Each pin of a plug in a rack power strip needs a sprung contact that also feeds it from a bar. Sizes are from the pin's centre and the plug's front face, which rests on the well's floor.

- Pins: 4.0 to 4.8 across, 19 long; some are sleeved for the first 10. A 3.8 gauge must be held with 2 N.
- Pocket: 6.8 to each side, 4.1 inward, 6.3 outward. A seat 2.6 wide supports the base's middle, 20.2 back.
- Two prongs 2.6 wide press on the base from the front, 2.9 to 4.0 inward and outward, against 27 N.
- The tail leaves through a slot 8.6 × 2, from 4.3 to 6.3 outward.
- Bar: front face 22.5 back, 1 thick, slot 5 × 1, centred 5.8 outward.
- One contact may carry 10 A.
- 5,000 insertions; 360,000 a year.

It has to spring and conduct, so I choose phosphor bronze, 0.6 thick, stamped and formed from coil.

Two leaves rise from a 6 mm wide base and close to 3.4 mm, so even the 3.8 gauge spreads them. They touch 11.7 behind the plug's face, past the sleeves, and flare at the mouth to lead the pin in. I estimate 5.5 N per leaf on the gauge, which gives 2 × 5.5 × 0.2 = 2.2 N of hold, and 19 N on a 4.8 pin. Both are to be tested. The base rests on its narrow seat and flexes with the leaves.

The tail is 8.2 wide as far as the bar: 4.9 mm², or 2 A/mm² at 10 A. There its shoulders sit on the bar, and only a 4 mm tongue enters the slot.

A 0.8 × 3 lug extends the base inward under one prong, so a pull is not left to the solder. Round reliefs of R1.1 blend the tail's root into the base.

The model, in FreeCAD:

```python
"""Pin contact.

The origin is on the pin's centre, at the base's rear face, 20.2 behind the plug's
front face; z runs forward and x outward. BACK_IN, CONTACT_AT, BAR_AT and TAIL_END
are depths behind the socket's face, which lies 17.5 in front of the well's floor.
"""

import math

import FreeCAD as App
import Part
from FreeCAD import Vector

WELL_D = 38.5
BACK_IN = 38
BACK_T = 1.4
SEAT = 0.3
STAND_OFF = 0.6
CONTACT_T, CONTACT_W, CONTACT_TAPER = 0.6, 6, (4.5, 7.5, 4.4)
CONTACT_LEG = [(6.15, CONTACT_T / 2), (6.15, 4.2), (1.45, 8.3), (3.2, 10.6)]
CONTACT_BEND, CONTACT_TAIL, CONTACT_AT = 1.2, 5.7, BACK_IN - SEAT
NECK_W, LUG = 8.2, (0.8, 3)  # the tail is this wide, for 10 A, down to its shoulders on the bar; the lug lies under a prong
TAIL_W, TAIL_END, TAIL_BEND = 4, 41.6, 1.5  # bent along the grain, at 1.5 times the legs' radius
CONTACT_RELIEF = (1.1, 0.2)
BAR_AT = BACK_IN + BACK_T + STAND_OFF


def bent(path, t, width, radius):
    """Strip that is bent along a middle line in x and z, centred on y = 0."""
    points = [Vector(x, -width / 2, z) for x, z in path]
    along = [(b - a).normalize() for a, b in zip(points, points[1:])]
    across = [Vector(-d.z, 0, d.x) * (t / 2) for d in along]

    # ends of the straight runs and middles of the bends, each with its offset to the strip's face
    stops = [(points[0], across[0])]
    for i, corner in enumerate(points[1:-1]):
        half = along[i].getAngle(along[i + 1]) / 2
        setback = (radius + t / 2) * math.tan(half)
        inward = (along[i + 1] - along[i]).normalize()
        middle = corner + inward * ((radius + t / 2) * (1 / math.cos(half) - 1))
        stops.append((corner - along[i] * setback, across[i]))
        stops.append((middle, (across[i] + across[i + 1]).normalize() * (t / 2)))
        stops.append((corner + along[i + 1] * setback, across[i + 1]))
    stops.append((points[-1], across[-1]))

    left = [p + n for p, n in stops]
    right = [p - n for p, n in reversed(stops)]
    edges = []
    for side, other in ((left, right), (right, left)):
        for i in range(0, len(side) - 2, 3):
            edges.append(Part.makeLine(side[i], side[i + 1]))
            edges.append(Part.Arc(side[i + 1], side[i + 2], side[i + 3]).toShape())
        edges.append(Part.makeLine(side[-2], side[-1]))
        edges.append(Part.makeLine(side[-1], other[0]))
    return Part.Face(Part.Wire(edges)).extrude(Vector(0, width, 0))


def both_legs(leg):
    return [(-x, z) for x, z in reversed(leg)] + leg


def tail_path(t, offset, depth, end=TAIL_END):
    return [(0, t / 2), (offset, t / 2), (offset, depth - end)]


def spring_contact(leg, t, width, taper, radius, tail, relief, neck=TAIL_W):
    """Two sprung, tapered legs on a base, with a solder tail to the rear."""
    (low, high, tip), (r, deep) = taper, relief
    corners = both_legs([(width / 2, 0), (width / 2, low), (tip / 2, high), (tip / 2, 2 * high)])
    outline = Part.Face(
        Part.makePolygon([Vector(x, -WELL_D, z) for x, z in corners + corners[:1]])
    ).extrude(Vector(0, 2 * WELL_D, 0))
    legs = bent(both_legs(leg), t, width, radius).rotated(Vector(0, 0, 0), Vector(0, 0, 1), 90).common(outline)
    solder_tail = bent(tail, t, TAIL_W, TAIL_BEND * radius)

    # round reliefs blend the tail into the base, which flexes with every plug
    blend = bent(tail, t, neck + 2 * r, TAIL_BEND * radius).common(
        Part.makeBox(r - deep, neck + 4 * r, width, Vector(width / 2, -neck / 2 - 2 * r, -width / 2))
    )
    reliefs = [
        Part.makeCylinder(r, 2 * (radius + t), Vector(width / 2 + r - deep, y, -radius - t))
        for y in (-neck / 2 - r, neck / 2 + r)
    ]
    return legs.fuse([solder_tail, blend]).cut(reliefs)


tail = tail_path(CONTACT_T, CONTACT_TAIL, CONTACT_AT)
neck = bent(
    tail_path(CONTACT_T, CONTACT_TAIL, CONTACT_AT, BAR_AT), CONTACT_T, NECK_W, TAIL_BEND * CONTACT_BEND
)
lug = Part.makeBox(*LUG, CONTACT_T, Vector(-CONTACT_W / 2 - LUG[0], -LUG[1] / 2, 0))

result = (
    spring_contact(CONTACT_LEG, CONTACT_T, CONTACT_W, CONTACT_TAPER, CONTACT_BEND, tail, CONTACT_RELIEF, NECK_W)
    .fuse([neck, lug])
    .removeSplitter()
)
Part.show(result)
```
